A wheeled cabinet overhangs its base at the front, and people lean on that overhang. Design a weight that stands over each rear castor; one design serves both sides. x runs forward from the cabinet's rear plane, y outward from its middle, z up from the base's floor.
- Together the two weights must add at least 250 N to the lean at which the cabinet tips. It tips about the front wheels at x = 392 mm; the lean acts 339 mm ahead of them.
- Castor centre: x = 55, y = 250. Its four M6 screws, on a 48 mm square, stand 9 mm out of the floor, still without nuts.
- Room between screw tips, pipes, a water trough and the base's edge: x = 10 to 174, y = 210 to 291, z = 0 to 219.
- Damp air is possible.
- 300 a year.

Only mass and its distance from the front wheels count here, so I use a plain steel block: 127 x 76.2 mm bar sawn 200 mm long, drilled, tapped and powder coated against damp.

It weighs 127 x 76.2 x 200 x 7.85e-6 = 15.2 kg. Its middle lies at x = 84, 308 mm behind the front wheels, so two blocks add 298 x 308/339 = 271 N of lean.

The block sits 29 mm forward of the castor's centre. Centred on the castor, its rear end would be at 55 - 63.5 = -8.5 mm, outside the cabinet. As placed, it clears the screw tips behind it by about 11 mm.

The castor's own screws hold it, so it needs no bracket. The M6 threads are 12 mm deep, 3 mm more than the screws reach, so the screws clamp before they bottom.

The model, in OpenSCAD:

```openscad
// Ballast. The castor's screws hold it.
// x = y = 0 is the castor's centre, z = 0 the base's floor.

$fn = 96;

eps = 0.01;
SIDES = [-1, 1];
PITCH = [[3, 0.5], [4, 0.7], [5, 0.8], [6, 1], [8, 1.25]];  // ISO metric coarse

CASTOR_BOLTS = 48;
BALLAST = [127, 76.2, 200];  // 15 kg over each rear castor, against a lean on the cabinet's overhang
BALLAST_AHEAD = 29;

// Blind threads, with the tap drill three pitches deeper.
module tapped(size, depth) {
    pitch = lookup(size, PITCH);
    translate([0, 0, -eps]) {
        cylinder(d = size, h = depth + eps);
        cylinder(d = size - pitch, h = depth + 3 * pitch + eps);
    }
}

module castor_bolts() {
    for (a = SIDES, s = SIDES)
        translate([a * CASTOR_BOLTS / 2, s * CASTOR_BOLTS / 2, 0])
            children();
}

module ballast() {
    difference() {
        translate([BALLAST_AHEAD - BALLAST.x / 2, -BALLAST.y / 2, 0])
            cube(BALLAST);
        castor_bolts() tapped(6, 12);
    }
}

ballast();
```
